In a toy car's gearbox, this gear turns the motor's drive through a right angle with a reduction of 3.2 and passes it on with a further 2.5. Heights count from the motor's axis, radii from this gear's own axis, a fixed 2 mm steel pin that crosses it at 90°: the motor pinion (10 teeth, module 0.5, 20°, 6 mm across) covers radii from 6.4 to 11.3 mm; the driven wheel (35 teeth, profile shift −0.35) has its axis 12.25 mm away and lies between heights −1 and +1.6 mm, with a 4.4 mm hub below it; a case seat lies at −5.55 mm and the next gear on the pin at +3.35 mm. The motor runs at 9,600 rpm and stalls at an estimated 2.5 mN m; 6,000 gears a year, greased once.

The ratios give 32 crown teeth and a 14-tooth pinion, whose +0.35 shift matches the driven wheel at 12.25 mm. Both are one acetal moulding, which runs on the steel pin with 0.15 mm of play.

The crown teeth can only lie in a narrow ring. At radius r the motor pinion rolls at r × 10/32, and inside 7.5 mm that falls below its base circle of 2.35 mm, where no involute exists. Farther out the teeth grow pointed. They therefore run from 7.7 to about 8.8 mm, where the tips are still 0.3 mm wide, and their flanks change slope along the length.

Tooth force at stall is small: 2.5 N mm / 2.6 mm is about 1 N on the crown teeth, and 3.2 × 2.5 N mm / 3.5 mm is about 2.3 N on the 14-tooth pinion.

The motor pinion pushes the crown away from itself, down onto the case seat. The hub ends only 0.05 mm above that seat, so the mesh hardly opens. The disc stays below −2.1 mm, under the driven wheel.

The model, in build123d:

```python
"""Crown wheel."""

import math
from build123d import *

UP = (Align.CENTER, Align.CENTER, Align.MIN)
PIN_D = 2
SEAT_Z = -5.55
LEAD_IN = 0.3
PIN_PLAY = 0.15
MODULE, PRESSURE, BACKLASH = 0.5, math.radians(20), 0.08
PINION_FORM = (1, 1.45)
PINION = (10, 0, 4.4, 9.4)
CROWN_TEETH, CROWN_IN, CROWN_OUT, CROWN_BACK, CROWN_ROOT, CROWN_TIP = 32, 7.7, 8.8, -4.4, -3.15, -2.1
CROWN_PINION = (14, 0.35, CROWN_ROOT, 2)
THIRD_WHEEL = (32, 0.2, 3.35, 5.05)
GEAR_HUB_R, END_PLAY, CROWN_PLAY = 2.1, 0.15, 0.05


def polar(r, angle):
    return (r * math.cos(angle), r * math.sin(angle))


def turned(*points):
    """The section of a round piece, from its corners (r, z)."""
    with BuildSketch(Plane.XZ) as section:
        Polygon(*points, align=None)
    return section.sketch


def half_tooth(teeth, shift, r):
    """Half the angle that an involute tooth takes up at the radius r."""
    pitch = MODULE * teeth / 2
    flank = math.acos(min(pitch * math.cos(PRESSURE) / r, 1))
    thick = MODULE * (math.pi / 2 + 2 * shift * math.tan(PRESSURE)) - BACKLASH / 2
    return thick / (2 * pitch) + math.tan(PRESSURE) - PRESSURE - math.tan(flank) + flank


def toothed(gear, form, phase=0.0):
    """A spur gear between its two faces; phase, in pitches, turns the first tooth away from +x."""
    (teeth, shift, z0, z1), (addendum, dedendum) = gear, form
    pitch = MODULE * teeth / 2
    root, tip = pitch - MODULE * (dedendum - shift), pitch + MODULE * (addendum + shift)
    foot = max(root, pitch * math.cos(PRESSURE))
    flanks = [[polar(r, s * half_tooth(teeth, shift, r)) for r in (foot, (foot + tip) / 2, tip)] for s in (-1, 1)]
    with BuildSketch() as tooth:
        with BuildLine():
            ThreePointArc(*flanks[0])
            Line(flanks[0][-1], flanks[1][-1])
            ThreePointArc(*flanks[1][::-1])
            Polyline(flanks[1][0], *[polar(root - 0.2, s * half_tooth(teeth, shift, foot)) for s in (1, -1)], flanks[0][0])
        make_face()
    with BuildPart() as wheel:
        with BuildSketch(Plane.XY.offset(z0)):
            Circle(root)
            with PolarLocations(0, teeth, 360 * phase / teeth):
                add(tooth.sketch)
        extrude(amount=z1 - z0)
    return wheel.part


def pin_bore(z0, z1):
    """A gear's running bore, with a lead-in at each end."""
    r = (PIN_D + PIN_PLAY) / 2
    return turned((0, z0), (r + LEAD_IN, z0), (r, z0 + LEAD_IN), (r, z1 - LEAD_IN), (r + LEAD_IN, z1), (0, z1))


def crown_tooth(r):
    """A crown tooth's section at the radius r: the rack that the pinion rolls on there."""
    rolling = r * PINION[0] / CROWN_TEETH
    lean = math.tan(math.acos(MODULE * PINION[0] / 2 * math.cos(PRESSURE) / rolling))
    thick = 2 * math.pi * r / CROWN_TEETH - 2 * rolling * half_tooth(PINION[0], 0, rolling) - BACKLASH
    root, tip = (thick / 2 + (-z - rolling) * lean for z in (CROWN_ROOT, CROWN_TIP))
    with BuildSketch(Plane.YZ.offset(r)) as section:
        Polygon((-root, CROWN_ROOT), (root, CROWN_ROOT), (tip, CROWN_TIP), (-tip, CROWN_TIP), align=None)
    return section.sketch


pinion, sections = toothed(CROWN_PINION, PINION_FORM), [crown_tooth(r) for r in (CROWN_IN, CROWN_OUT - 0.05)]
z0, z1 = SEAT_Z + CROWN_PLAY, THIRD_WHEEL[2] - END_PLAY
with BuildPart() as tooth:
    loft(sections, ruled=True)
with BuildPart() as crown:
    with Locations((0, 0, CROWN_BACK)):
        Cylinder(CROWN_OUT, CROWN_ROOT - CROWN_BACK, align=UP)
    with PolarLocations(0, CROWN_TEETH, 180 / CROWN_TEETH):
        add(tooth.part)
    add(pinion)
    with Locations((0, 0, z0)):
        Cylinder(GEAR_HUB_R, z1 - z0, align=UP)
    revolve(pin_bore(z0, z1), Axis.Z, mode=Mode.SUBTRACT)

result = crown.part
```
